Vacuum and vent air of a wafer robot each pass a porous filter element, 10 mm across and 12 mm long, which is changed from outside; this closure seals the element's chamber, presses the element home and brings it out again. Measured from the flat seat round the chamber's mouth, there is an M16x1 thread 9 mm deep with a 15 mm bore behind it, an O-ring of 16 x 1.5 mm in a groove 19.5 mm across and 1.2 mm deep, and 20 mm down the place for the element's open end, on a second O-ring that stands 0.3 mm proud. The only way out is a 24 mm opening in the rounded corner of a cover. It is cut square to the sheet, 17° aslant to the thread, so that along the thread its edge comes within 10.7 mm of the axis on one side, and the cover's screws leave it 0.2 mm of play each way; the chamber may be 81 kPa below ambient, the outside is wiped with alcohol, and each robot has two, so 600 are needed a year.

One screwed piece can seal, press and pull, so I turn it from 6061 aluminium. The head is 21 mm across: it covers the 19.5 mm groove, but on the near side it clears the slanting 24 mm opening by only 10.7 - 10.5 = 0.2 mm. The cover's play can take that up, and the head then rubs on the edge while it is still on its thread. So the opening must be widened to 26 mm before the cover is made, which leaves 1.1 mm there. Screwed down metal to metal, it squeezes the O-ring from 1.5 to 1.2 mm, which is 20%. Vacuum only helps, with 0.081 x 299 mm² = 24 N inward.

The element's closed end lies 20 - 12 = 8 mm below the seat, and there the cap's socket has its floor. So the element has pressed its own O-ring down by 0.3 mm when the head comes home. The socket is 9.9 mm wide and 3 mm deep. It grips the 10 mm element, which then comes out with the cap, and leaves most of its length open to the air.

A relief 2 mm wide behind the thread lets the head seat flat. A 6 mm hexagon socket turns the cap through the opening, where fingers could not hold it.

The part in FreeCAD (millimetres):

```python
"""Filter cap. Its socket presses the element onto its O-ring, and draws it out through the cover."""

import math

import FreeCAD as App
import Part
from FreeCAD import Vector

FILTER_CAP_D = 21
FILTER_CAP_H = 6
FILTER_RELIEF = (14.6, 2)  # diameter, width
FILTER_THREAD_L = 7.5
FILTER_KEY = 6
FILTER_SEAT = -15
FILTER_Z = -35  # open end of the element; like FILTER_SEAT, counted from a face 15 outside the seat, while the part's own z = 0 is the seat
FILTER_SOCKET = (12.5, 9.9, 3)  # in the cap, grips the closed end: outside, bore, depth
FILTER_THREAD = 16
FILTER_SIZE = (10, 12)  # diameter, length
LEAD_IN = 0.5


def disc(d, z0, z1):
    return Part.makeCylinder(d / 2, z1 - z0, Vector(0, 0, z0))


def rim(part, z):
    return [e for e in part.Edges if abs(e.CenterOfMass.z - z) < 0.01]


def hexagon(flats, z):
    r = flats / 2 / math.cos(math.pi / 6)
    corners = [Vector(r * math.cos(i * math.pi / 3), r * math.sin(i * math.pi / 3), z) for i in range(6)]
    return Part.Face(Part.makePolygon(corners + corners[:1]))


FILTER_TOP = FILTER_Z + FILTER_SIZE[1] - FILTER_SEAT

nose_d, socket_d, grip = FILTER_SOCKET

head = disc(FILTER_CAP_D, 0, FILTER_CAP_H)
head = head.makeChamfer(1, rim(head, FILTER_CAP_H))
thread = disc(FILTER_THREAD, -FILTER_THREAD_L, -FILTER_RELIEF[1])  # M16x1
thread = thread.makeChamfer(0.7, rim(thread, -FILTER_THREAD_L))
relief = disc(FILTER_RELIEF[0], -FILTER_RELIEF[1], 0)
nose = disc(nose_d, FILTER_TOP - grip, -FILTER_THREAD_L)
cap = head.fuse(relief).fuse(thread).fuse(nose).removeSplitter()

cap = cap.cut(disc(socket_d, FILTER_TOP - grip, FILTER_TOP))
cap = cap.cut(Part.makeCone(socket_d / 2 + LEAD_IN, socket_d / 2, LEAD_IN, Vector(0, 0, FILTER_TOP - grip)))
cap = cap.cut(Part.makeCone(FILTER_KEY / 2, FILTER_KEY / 2 + 2.5, 2.5, Vector(0, 0, FILTER_CAP_H - 2.5)))
cap = cap.cut(disc(FILTER_KEY, -1.5, 0))
cap = cap.cut(hexagon(FILTER_KEY + 0.1, 0).extrude(Vector(0, 0, FILTER_CAP_H)))

result = cap.removeSplitter()
Part.show(result)
```
